A control board whose circuits can be touched through a network plug lies over fuses and capacitors at up to 700 V DC, which stand on a board 10 mm below it, and needs solid insulation on its underside. Taking x from the middle and y from the motor's front face, the board spans x = ±29 and y = 87 to 159, and rests on 5.5 mm hexagon standoffs at x = ±13.5, y = 91 and x = ±25, y = 130; a connector between the boards ends at y = 93, everything live lies behind y = 98, and the case's walls stand at x = ±30.1. The inside reaches 90 °C; 5,000 sets are built a year.

Air alone would do until a part below came loose or stood too tall, so a sheet of polyester film, 0.5 mm thick, is stuck under the board. It is cut on a steel-rule die with its adhesive already on.

It is wider than the board on purpose: 59.2 mm against 58 mm, and it runs on to y = 162, 3 mm past the rear edge. There, a spark from below has to go round the film's edge to reach the board's.

It starts at y = 97, behind the connector and the front standoffs. Two notches, 7.8 mm long, go round the rear standoffs; without them the film would lie under the board's seats and tilt it.

CAD program (CadQuery, mm):

```python
"""Barrier foil."""

import cadquery as cq

FOIL_FROM = 97
BARRIER_T, BARRIER_X, BARRIER_TO = 0.5, 29.6, 162
STANDOFF_X, STANDOFF_Y = 25, 130
room = 3.9  # around a standoff

notch_depth = BARRIER_X - (STANDOFF_X - room)

# under the control board, where it lies over fuses and capacitors
foil = (
    cq.Workplane("XY")
    .center(0, (FOIL_FROM + BARRIER_TO) / 2)
    .rect(2 * BARRIER_X, BARRIER_TO - FOIL_FROM)
    .extrude(BARRIER_T)
)

# the notches for the standoffs, open to the sides
notches = (
    cq.Workplane("XY")
    .pushPoints([(side * BARRIER_X, STANDOFF_Y) for side in (-1, 1)])
    .rect(2 * notch_depth, 2 * room)
    .extrude(BARRIER_T)
)
foil = foil.cut(notches)

# rounded corners: 3 inside the notches, 1 along the sides
foil = foil.edges("|Z").filter(lambda e: abs(e.Center().x) < STANDOFF_X).fillet(3)
foil = foil.edges("|Z").filter(lambda e: abs(e.Center().x) > STANDOFF_X).fillet(1)

result = foil
```
